A belt drive runs in the left side of a robot's forearm and needs a lid against splashes (IP54). From the wrist centre, x forward, z up and y to the left, the forearm's edge passes (-495, -22), (-425, -22), (-322, 15), rounds the tip at radius 61, and returns by (-283, 120), (-448, 120) and (-495, 76), with rounded corners. The lid sits on a gasket at y = 82.85. Pulleys turn inside up to y = 91.5; machine openings limit the outside to y = 110. M4 threads lie at x/z -488/22, -462/98, -362/114, -268/109, -186/94, -106/78, -26/61.5, 56.3/0, -48/-45, -140/-22.8, -228/-1.6, -320/11.3 and -410/-10.3. The yearly need is 2,000.

Thirteen screw seats on a long, curved, shallow shell would mean much milling, so I die cast it in aluminium A380 with its seats, drill the holes and paint it. 2,000 a year can carry the die.

The outside lies at y = 96. With a 2.7 mm wall the inside is at 93.3, which leaves 1.8 mm over the pulleys and stays well within the opening's limit. The edge on the gasket is 4 mm wide.

Each screw sits in a slot 8 mm wide that runs out through the nearest edge. The 7 mm head is thus sunk below the outer face, and the slot opens sideways, so the die needs no deep, narrow pocket. Under each head 3.2 mm of metal is clamped. The outer sides have 2 degrees of draft and the inner ones 3.

The part in CadQuery (millimetres):

```python
"""Left cover."""

import math
import cadquery as cq

FOREARM_LENGTH = 795
CENTRE = (0, 0)
CLEAR = {3: 3.4, 4: 4.5, 5: 5.5, 6: 6.6, 8: 9, 10: 11, 12: 13.5, 16: 18}
GASKET_GAP = 0.85


def polar(r, angle, centre=CENTRE):
    return (centre[0] + r * math.cos(math.radians(angle)), centre[1] + r * math.sin(math.radians(angle)))


def box(u0, u1, v0, v1, r=0):
    return [(u0, v0, r), (u1, v0, r), (u1, v1, r), (u0, v1, r)]


def corner_arc(before, corner, after, r):
    """Start, middle and end of the arc that rounds a corner."""
    a, b = (before - corner).normalized(), (after - corner).normalized()
    half = a.getAngle(b) / 2
    return corner + a * (r / math.tan(half)), corner + (a + b).normalized() * (r / math.sin(half) - r), corner + b * (r / math.tan(half))


def outline(corners, level):
    """The wire round corners (x, z, radius), at a level along Y."""
    points = [cq.Vector(x, level, z) for x, z, _ in corners]
    arcs = [corner_arc(points[k - 1], points[k], points[(k + 1) % len(points)], c[2]) for k, c in enumerate(corners)]
    edges = []
    for arc, following in zip(arcs, arcs[1:] + arcs[:1]):
        edges.append(cq.Edge.makeThreePointArc(*arc))
        if (following[0] - arc[-1]).Length > 1e-6:
            edges.append(cq.Edge.makeLine(arc[-1], following[0]))
    return cq.Wire.assembleEdges(edges)


def inset(corners, by):
    """Counter-clockwise corners, moved inward."""
    points, moved = [cq.Vector(*c[:2]) for c in corners], []
    for k, p in enumerate(points):
        a, b = (p - points[k - 1]).normalized(), (points[(k + 1) % len(points)] - p).normalized()
        q = p + cq.Vector(-a.y - b.y, a.x + b.x) * (by / (1 + a.dot(b)))
        moved.append((q.x, q.y, corners[k][2] - by * math.copysign(1, a.cross(b).z)))
    return moved


def round_end(centre, r, first, last, steps=2):
    """Corners that lead an outline counter-clockwise round a circle, from one angle to another."""
    step = (last - first) / steps
    return [(*polar(r / math.cos(math.radians(step / 2)), first + (k + 0.5) * step, centre), r) for k in range(steps)]


def round_between(before, centre, r, after, steps=2):
    """Two corners, and between them the way counter-clockwise round a circle."""
    def touch(corner, way):
        du, dv = corner[0] - centre[0], corner[1] - centre[1]
        return math.degrees(math.atan2(dv, du) + way * math.acos(r / math.hypot(du, dv)))

    first = touch(before, 1)
    return [before, *round_end(centre, r, first, first + (touch(after, -1) - first) % 360, steps), after]


def slab(corners, start, end, taper):
    """Corners, extruded along Y with draft."""
    far = inset(corners, abs(end - start) * math.tan(math.radians(taper)))
    solid = cq.Solid.makeLoft([outline(corners, start), outline(far, end)], True)
    return cq.Workplane(obj=solid).clean()


ROLL_FRONT = 295
ROOT_X = ROLL_FRONT + 2 - FOREARM_LENGTH
HUMP = 120
TIP_R = 61
FOREARM_LEFT = 96
LEFT_FACE = 82
FOREARM_SIDE = [(ROOT_X + 3, -22, 20), (-425, -22, 60), *round_between((-322, 15, 220), CENTRE, TIP_R, (-283, HUMP, 450)),
                (-448, HUMP, 30), (ROOT_X + 3, 76, 14)]
FOREARM_SCREWS = [(-488, 22), (-462, 98), (-362, 114), (-268, 109), (-186, 94), (-106, 78), (-26, 61.5), polar(56.3, 0),
                  (-48, -45), (-140, -22.8), (-228, -1.6), (-320, 11.3), (-410, -10.3)]

COVER_WALL, COVER_RIM, COVER_GRIP, NOTCH_W = 2.7, 4, 3.2, 8


def way_out(screw):
    """The angle from a screw towards the nearest edge of the forearm."""
    p = cq.Vector(screw[0], 0, screw[1])
    edge = min(outline(FOREARM_SIDE, 0).Edges(), key=lambda e: e.distance(cq.Vertex.makeVertex(*p.toTuple())))
    if edge.geomType() == "LINE":
        start, along = edge.startPoint(), edge.tangentAt(0)
        nearest = start + along * (p - start).dot(along)
    else:
        centre = edge.arcCenter()
        nearest = centre + (p - centre).normalized() * edge.radius()
    way = nearest - p
    return math.atan2(way.z, way.x)


def rim_notches(width):
    """For each cover screw, a slot that runs out through the nearest edge."""
    slot = box(-width / 2, 25, -width / 2, width / 2, width / 2 - 0.2)
    notches = []
    for x, z in FOREARM_SCREWS:
        angle = way_out((x, z))
        c, s = math.cos(angle), math.sin(angle)
        notches.append([(x + u * c - v * s, z + u * s + v * c, r) for u, v, r in slot])
    return notches


def forearm_cover_room(joint, end):
    """The room inside the rim of the cover, clear of the screw bosses."""
    room = slab(inset(FOREARM_SIDE, COVER_RIM), joint, end, 3)
    for boss in rim_notches(NOTCH_W + 2 * COVER_WALL + 1):
        room = room.cut(slab(boss, end, joint, 3))
    return room


def forearm_cover(face, outside):
    joint = face + GASKET_GAP
    cover = slab(FOREARM_SIDE, joint, outside, 2).faces(">Y").edges().fillet(2)
    cover = cover.cut(forearm_cover_room(joint, outside - COVER_WALL))
    for notch in rim_notches(NOTCH_W):
        cover = cover.cut(slab(notch, joint + COVER_GRIP, outside, -2.5))
    return cover


def make_left_cover():
    screws = (
        cq.Workplane("XZ", origin=(0, LEFT_FACE, 0))
        .pushPoints(FOREARM_SCREWS)
        .circle(CLEAR[4] / 2)
        .extrude(-6)
    )
    return forearm_cover(LEFT_FACE, FOREARM_LEFT).cut(screws)


result = make_left_cover()
```
